- A robot's torso is two painted ABS half shells, 2.6 mm thick, that meet in a vertical seam down each side. This part joins them from inside and keeps their edges level.
- The front half goes on with the strip already in it. The back half comes later and must come off again for service.
- Half width of the torso at the seam, outside, by height above the floor: 185 at 733, 184 at 770, 180 at 827, 175 at 880, 171 at 927, 165 at 1,000, 159 from 1,060 to 1,130.
- The back half has holes for 2.9 mm screws, 12 mm behind the seam, at heights 750, 870 and 1,090.
- Free height: 733 (hem) to 1,169 (arm opening).
- Load: a 60 N lean on the side. Two seams a robot, 200 strips a year.

Sheet edges this thin cannot hold screws, and they drift apart unless something backs them. The strip is 40 mm wide and lies half behind each shell. It is bonded into the front half, and the back half is screwed to it, so the seam opens without breaking glue.

It follows the body's curve from 738 to 1,102, which takes in all three screws with 12 mm beyond the end ones. That long, changing curve is why I print it in PA12 powder instead of bending a bar.

The strip is 3 mm thick. Bosses of 8 mm diameter give each screw about 7 mm of depth. A lean close to one screw can put nearly all of its 60 N on that one. Over only 4 mm of full thread, 2.9 mm across, that is 60 / (π × 2.9 × 4) = 1.6 N/mm² of shear, and printed PA12 bears more than ten times as much.

The bosses are repeated on the front side of the seam, where they stay unused. That makes the strip symmetrical: turned round, the same piece fits the other side.

The model, in CadQuery:

```python
"""Torso seam strip."""

import math
import cadquery as cq

SEAT = 0.1  # between a skin and what is screwed or bonded to it
TORSO_WALL = 2.6
TORSO = [(721, 185, 92, 2.6, 97), (733, 185, 93, 2.6, 97), (770, 184, 103, 2.6, 85), (827, 180, 116, 2.6, 52), (880, 175, 126, 2.6, 20),
         (927, 171, 130, 2.7, 0), (1000, 165, 130, 2.8, 0), (1060, 159, 126, 2.9, 0), (1130, 159, 116, 3, 0), (1200, 161, 98, 3.3, 0),
         (1238, 162, 84, 3.4, 0), (1253, 153, 78, 3.1, 0), (1264, 108, 73, 2.4, 0), (1272, 69, 64, 2.1, 0), (1281, 59, 59, 2, 0), (1294, 58, 58, 2, 0)]
STRIP_T = 3
STRIP_HALF = 20
STRIP_SCREW_Y = 12
TORSO_STRIP_Z = (750, 870, 1090)
NECK_R = 53
PILOT = {2.9: 2.3}  # for thread-forming screws
Z = cq.Vector(0, 0, 1)


def ease(value, start, end):
    """0 at start, 1 at end, and a smooth step between."""
    t = min(max((value - start) / (end - start), 0), 1)
    return t * t * (3 - 2 * t)


def through(rows, lengths):
    """The row at s, on curves through the given rows that never overshoot. Steps go by the first column and the columns named."""
    steps = [math.hypot(b[0] - a[0], max(abs(b[i] - a[i]) for i in lengths)) for a, b in zip(rows, rows[1:])]
    rates = [[(v - u) / h for u, v in zip(a, b)] for a, b, h in zip(rows, rows[1:], steps)]
    slopes = [rates[0], *([2 * p * q / (p + q) if p * q > 0 else 0 for p, q in zip(a, b)] for a, b in zip(rates, rates[1:])), rates[-1]]

    def row(s):
        run, k = s * sum(steps), 0
        while k < len(steps) - 1 and run > steps[k]:
            run, k = run - steps[k], k + 1
        t, h = run / steps[k], steps[k]
        return [(1 + 2 * t) * (1 - t) ** 2 * a + t * (1 - t) ** 2 * h * p + t * t * (3 - 2 * t) * b + t * t * (t - 1) * h * q
                for a, b, p, q in zip(rows[k], rows[k + 1], slopes[k], slopes[k + 1])]
    return row


def bisect(short, low, high):
    """The value between low and high at which short(value) stops being true."""
    for _ in range(24):
        mid = (low + high) / 2
        low, high = (mid, high) if short(mid) else (low, mid)
    return low


def oval(angle, full):
    """A point of the unit section, angle from its front: full 2 is a circle, 4 a rounded square."""
    u, v = math.sin(math.radians(angle)), math.cos(math.radians(angle))
    r = (abs(u) ** full + abs(v) ** full) ** (-1 / full)
    return r * u, r * v


def half_oval(t, full, crowd=0):
    """The front half of the unit section with draft, and a skirt past its parting. crowd draws the points to the middle."""
    u, v = oval(99 * ((1 - crowd) * t + crowd * t ** 3), full)
    return (u if v > 0 else math.copysign(1, u)) * (1 - 0.025 * v), v


torso_row = through(TORSO, (1, 2))


def torso_skin(s, t):
    z, width, depth, full, flat = torso_row(s)
    u, v = half_oval(t, full, 0.55)
    past = max(abs(u / (1 - 0.025 * v)) * width - flat, 0) / (width - flat)
    bulge = (1 - min(past, 1) ** full) ** (1 / full) if v > 0.02 else v * (width / (width - flat)) ** (1 / full)
    crotch = 0.6 * ease(z, 835, 748) * math.exp(-(width * u / 26) ** 2)
    return cq.Vector(width * u, -depth * bulge * (1 - crotch), z)


def normal_of(skin, s, t, step=1e-3):
    return (skin(s, t + step) - skin(s, t - step)).cross(skin(s + step, t) - skin(s - step, t)).normalized()


def net_of(skin, sections=70, count=53):
    """Points and outward normals of a skin. Moved along these, its end sections stay flat."""
    net = []
    for i in range(sections):
        s, row = i / (sections - 1), []
        for j in range(count):
            t = 2 * j / (count - 1) - 1
            normal = normal_of(skin, s, t)
            if i in (0, sections - 1):
                normal = (normal - Z * normal.dot(Z)) * (1 / max(1 - normal.dot(Z) ** 2, 0.5))
            row.append((skin(s, t), normal))
        net.append(row)
    return net


def inside(skin, wall=0.0):
    """The solid within a skin, less wall all round (a negative wall adds), lofted through its sections."""
    wires = []
    for row in net_of(skin):
        points = [p - n * wall for p, n in row]
        edge = cq.Edge.makeSpline(points, parameters=list(range(len(points))))
        wires.append(cq.Wire.assembleEdges([edge, cq.Edge.makeLine(points[-1], points[0])]))
    return cq.Workplane(obj=cq.Solid.makeLoft(wires))


def seam_spots(skin, heights):
    """Points and normals for the screws beside a seam of a half shell."""
    spots = []
    for z in heights:
        s = bisect(lambda s: skin(s, 0).z < z, 0, 1)
        t = bisect(lambda t: abs(skin(s, t).y) > STRIP_SCREW_Y, 0, 0.95)
        spots.append((skin(s, t), normal_of(skin, s, t)))
    return spots


def bore(spot, diameter, outward=6, inward=8):
    """A hole square through a wall at a spot."""
    point, normal = spot
    return cq.Solid.makeCylinder(diameter / 2, outward + inward, point + normal * outward, normal * -1)


heights = TORSO_STRIP_Z
screws = seam_spots(torso_skin, heights)
lining = inside(torso_skin, TORSO_WALL + SEAT)

body = (
    cq.Workplane("XY", origin=(NECK_R, -STRIP_HALF, heights[0] - 12))
    .box(300 - NECK_R, STRIP_HALF, heights[-1] - heights[0] + 24, centered=False)
    .intersect(lining)
)
strip = body.cut(lining.translate((-STRIP_T, 0, 0)))
for spot in screws:
    strip = strip.union(body.intersect(cq.Workplane(obj=bore(spot, 8, inward=10))))
for spot in screws:
    strip = strip.cut(cq.Workplane(obj=bore(spot, PILOT[2.9], inward=11)))

result = strip.mirror("XZ", union=True)
```
